Warm air leaves our outdoor station through slots in the hatch's inner panel, runs down inside the hatch and out at its hinge-side edge. Keep dust and insects from coming in that way. One per hatch, 60 a year.

The panel is flat. From its hinge-side edge it is 384 deep in the middle, ±436 wide, with far corners rounded to 230. The slots lie between 72 and 332 from that edge and within ±405.

A stiffening frame is bonded to the same face: a bar from 2 to 52, ±355 wide, with three arms 24 wide. The middle arm reaches 347; the two at ±265 reach 292. Their roots are rounded to 25. An outer skin closes the space 11 behind the panel and is taped along the panel's rim and to the whole frame, which fills the depth of that space. So the air gets out only past the bar's two ends. The air is damp, and the pressure is only that of two small fans.

One mat covers the slots wherever the frame does not, so there is a single piece to stick on. I cut it from 2 mm open-cell foam. It leaves 9 mm of the 11 mm space free for the air to run round the arms' ends and down past the bar's ends to the edge.

The outline follows the panel 8 mm inside its rim, which keeps the foam off the skin's tape and sloping wall. On the hinge side it starts at 62 mm, 10 mm beyond the frame's bar and 10 mm before the first slots. The frame's three arms are cut out of it, so the mat lies flat on the panel between them and stays in one piece round their ends.

Laser cutting suits this: the outline has long curves, the sheet is soft, and at this number a die would not pay back.

The model, in build123d:

```python
"""Hatch filter."""

from functools import cache
from build123d import *

HATCH_X, HATCH_LINE = 38, [(404, 436, 230), (424, 0, 1500)]  # corners and their radii
LINER_Z = 22
RIB_W = 24
RIB_BAR = ((40, 90), 355)
RIB_ENDS = (385, 330)
LINER_FILTER_T = 2
EAR_SCREWS = [(-10, 25), (34, 25)]
HATCH_RAM_Y = -290
CRANK_X = 70


def level(z):
    return Plane.XY.offset(z)


def rounded(points):
    """A face through corners (x, y) or (x, y, radius)."""
    with BuildSketch(mode=Mode.PRIVATE) as face:
        turn = sum(a[0] * b[1] - b[0] * a[1] for a, b in zip(points, points[1:] + points[:1]))
        Polygon(*[p[:2] for p in (points if turn > 0 else points[::-1])], align=None)
        for p in points:
            if len(p) > 2:
                fillet(face.vertices().sort_by_distance((*p[:2], 0))[0], p[2])
    return face.sketch


def both_sides(half):
    """The corners of a half outline, then their mirror images about the x axis."""
    return half + [(p[0], -p[1], *p[2:]) for p in half[::-1] if p[1]]


def hatch_outline(inset=0.0, rear=HATCH_X):
    with BuildSketch(mode=Mode.PRIVATE) as face:
        add(rounded(both_sides([(rear - inset, HATCH_LINE[0][1]), *HATCH_LINE])))
        if inset:
            offset(amount=-inset)
    return face.sketch


def crank_screws():
    return [(CRANK_X + x, HATCH_RAM_Y + y) for x, y in EAR_SCREWS]


@cache
def hatch_frame_outline():
    ((rear, front), half), y, w = RIB_BAR, -crank_screws()[0][1], RIB_W / 2
    middle, outer = RIB_ENDS
    return rounded(both_sides([(rear, half, 4), (front, half, 4), (front, y + w, 25), (outer, y + w, 8), (outer, y - w, 8), (front, y - w, 25), (front, w, 25), (middle, w, 8)]))


@cache
def make_hatch_filter():
    """Stuck behind the slots of the inner panel (the liner), against dust and insects. The panel's hinge-side edge lies at x = 38 and its back at z = 22; the mat is below that."""
    with BuildPart() as mat:
        with BuildSketch(level(LINER_Z)):
            add(hatch_outline(8, RIB_BAR[0][1] + 10))
            add(hatch_frame_outline(), mode=Mode.SUBTRACT)
        extrude(amount=-LINER_FILTER_T)
    return mat.part


result = make_hatch_filter()
```
